- Keeps a 10 x 28 mm load chain seated on a hoist's sheave, and leads it in where the free fall arrives.
- Datum: the sheave's axis. Seated links sweep out to 53.1 mm radius.
- Two side plates stand 42 mm apart, each 6 mm thick. Covers lie flat on their outer faces.
- Each plate has two 8 mm holes for this part, at 56.5 mm radius and 25 degrees apart.
- A 12 mm stay bolt crosses the gap at 72.9 mm radius. Measured from midway between the holes toward the arriving chain, it stands at 37.3 degrees in one position of the guide and 14.7 degrees in the other.
- Load: knocks and rubbing from chain pulled through by hand; none of the hoisted load.
- Dusty, sometimes damp sites.
- 12,000 a year, two in each hoist.

The guide has to follow an arc, but two flat legs do that well enough and need only a brake press. I blank it from 3 mm mild steel, bend it twice and zinc plate it.

The first bend, 25 degrees, sets each leg square to the radius at its pair of holes. The inner face stands at 55 mm there, so a link can rise only 1.9 mm. The second bend turns an 18 mm lip outward by 45 degrees to gather the arriving chain. It passes the stay bolt at 37.3 degrees by about 1.5 mm, and the one at 14.7 degrees by more.

Four tabs hold the guide without fasteners. At 7.2 x 3 mm they measure 7.8 mm across corners, for the 8 mm holes. Over the tabs it is 53 mm wide, 0.5 mm short of each outer face, so the covers still lie flat. The strip itself is 41.7 mm wide. The tabs start about 4 mm clear of the nearest bend, so bending does not distort them.

CAD program (OpenSCAD, mm):

```openscad
// Chain guide.

$fn = 96;

GAP = 42;
PLATE_T = 6;
OUTSIDE = GAP / 2 + PLATE_T;
SIDE_PLAY = 0.3;
GUIDE_R = 56.5;
GUIDE_T = 3;
GUIDE_BEND = 25;
GUIDE_LEAD = 9.5;
GUIDE_LIP = 18;
LIP_BEND = 45;
GUIDE_TAB = 7.2;

function polar(r, angle) = r * [cos(angle), sin(angle)];

GUIDE_LEG = GUIDE_R * tan(GUIDE_BEND / 2) + GUIDE_LEAD;

// corners of the centreline
knee = [GUIDE_R / cos(GUIDE_BEND / 2), 0];
start = knee + polar(GUIDE_LEG, -90 - GUIDE_BEND / 2);
lip = knee + polar(GUIDE_LEG, 90 + GUIDE_BEND / 2);
tip = lip + polar(GUIDE_LIP, 90 + GUIDE_BEND / 2 - LIP_BEND);

// the bends are tangent to the straights beside them
bend_r = 1.5 * GUIDE_T;
knee_centre = knee - [bend_r / cos(GUIDE_BEND / 2), 0];
lip_centre = lip + polar(bend_r / cos(LIP_BEND / 2), GUIDE_BEND / 2 - LIP_BEND / 2);
bend_steps = 12;

// centreline from start to tip, shifted by d to its right
function side(d) = concat(
    [start + polar(d, -GUIDE_BEND / 2)],
    [for (i = [0:bend_steps])
        knee_centre + polar(bend_r + d, GUIDE_BEND * (i / bend_steps - 0.5))],
    [for (i = [0:bend_steps])
        lip_centre + polar(bend_r - d, 180 + GUIDE_BEND / 2 - LIP_BEND * i / bend_steps)],
    [tip + polar(d, GUIDE_BEND / 2 - LIP_BEND)]
);

function reversed(points) = [for (i = [len(points) - 1:-1:0]) points[i]];

module strip() {
    linear_extrude(height = GAP - SIDE_PLAY, center = true)
        polygon(concat(side(GUIDE_T / 2), reversed(side(-GUIDE_T / 2))));
}

module tabs() {
    for (angle = [-GUIDE_BEND / 2, GUIDE_BEND / 2])
        rotate(angle)
            translate([GUIDE_R, 0, 0])
                cube([GUIDE_T, GUIDE_TAB, 2 * (OUTSIDE - 0.5)], center = true);
}

union() {
    strip();
    tabs();
}
```
